- Finger grip for the end of a leg strap, which a nurse pulls tight through a clip.
- Datum: the strap's cut end, and the strap's upper face.
- Strap: polyester webbing, 38 mm wide and 1.5 mm thick. The tab stays on it for good, through washing.
- Clip: when open, it leaves a gap 2.5 mm high. The tab must not slip back through it.
- Load: a hand's pull, about 100 N. The clip holds the leg's weight before it reaches the tab.
- Patients lie beside it, so no sharp edges.
- Needed: four to a machine, 6,000 a year.

Webbing is best held by sewing, so the tab is a small ABS moulding with four slots, each 7 × 1.6 mm, for the thread. They lie in a row across the width and share the pull.

The tab covers the last 10 mm of the strap and reaches 20 mm past it, enough for finger and thumb. Its plate is 2.5 mm thick. Past the strap's end it grows downward by another 1.5 mm, so the underside runs on level with the webbing.

The strap lies in a recess 38.4 mm wide, between two lips 1.3 mm wide. They guard its cut edges and bring the tab to 41 mm. Plate and webbing together are 4 mm thick, so the tab can't enter the clip's 2.5 mm gap.

The free end is a half circle. The mould parts 0.5 mm above the underside, where the lower edge's round ends, and the core forms the recess.

The patient's skin can meet every outer edge. Rounding only the upper edge of the sides and the free end would leave three places square: the upper edge that crosses the strap, the two upright corners at its ends, and the outer edge all round the underside. So the whole upper edge and the corners are rounded to 1 mm, and the lower edge to 0.5 mm.

Where the tab faces the clip, the plate's end stands upright for 1.5 mm before its round begins. With the webbing that makes 3 mm, so the round can't lead the tab into the 2.5 mm gap.

The model, in build123d:

```python
"""Strap tab. The strap's end lies under z = 0, up to the origin; the tab is sewn on through its slots."""

from build123d import *

STRAP_W, STRAP_T = 38, 1.5
TAB_W, TAB_L, TAB_T, TAB_GRIP = 41, 30, 2.5, 10
CUT = Mode.SUBTRACT


def outline(*corners):
    """A polygon; a third number rounds that corner."""
    points = [c[:2] for c in corners]
    area = sum(a[0] * b[1] - a[1] * b[0] for a, b in zip(points, points[1:] + points[:1]))
    with BuildSketch() as shape:
        Polygon(*(points if area > 0 else points[::-1]), align=None)
        for x, y, radius in (c for c in corners if len(c) > 2 and c[2]):
            fillet(shape.vertices().sort_by_distance((x, y, 0))[0], radius)
    return shape.sketch


radius, straight = TAB_W / 2, TAB_L - TAB_W / 2
with BuildSketch() as shape:
    add(outline((-TAB_GRIP, -radius), (straight - TAB_GRIP, -radius), (straight - TAB_GRIP, radius), (-TAB_GRIP, radius)))
    with BuildLine():
        ThreePointArc((straight - TAB_GRIP, -radius), (TAB_L - TAB_GRIP, 0), (straight - TAB_GRIP, radius))
        Line((straight - TAB_GRIP, radius), (straight - TAB_GRIP, -radius))
    make_face()
with BuildPart() as tab:
    extrude(Pos(0, 0, -STRAP_T) * shape.sketch, amount=STRAP_T + TAB_T)
    corners = tab.edges().filter_by(Axis.Z).group_by(Axis.X)[0]  # the upright ones, beside the strap
    fillet([*tab.edges().group_by(Axis.Z)[-1], *corners], 1)
    fillet(tab.edges().group_by(Axis.Z)[0], 0.5)  # the mould parts where this round ends
    with Locations((0.2, 0, 0)):
        Box(2 * TAB_GRIP, STRAP_W + 0.4, 2 * STRAP_T, align=(Align.MAX, Align.CENTER, Align.MAX), mode=CUT)
    with BuildSketch():
        with Locations((5 - TAB_GRIP, 0)):
            with GridLocations(1, 11.5, 1, 4):
                SlotOverall(7, 1.6)
    extrude(amount=TAB_T, mode=CUT)

result = tab.part
```
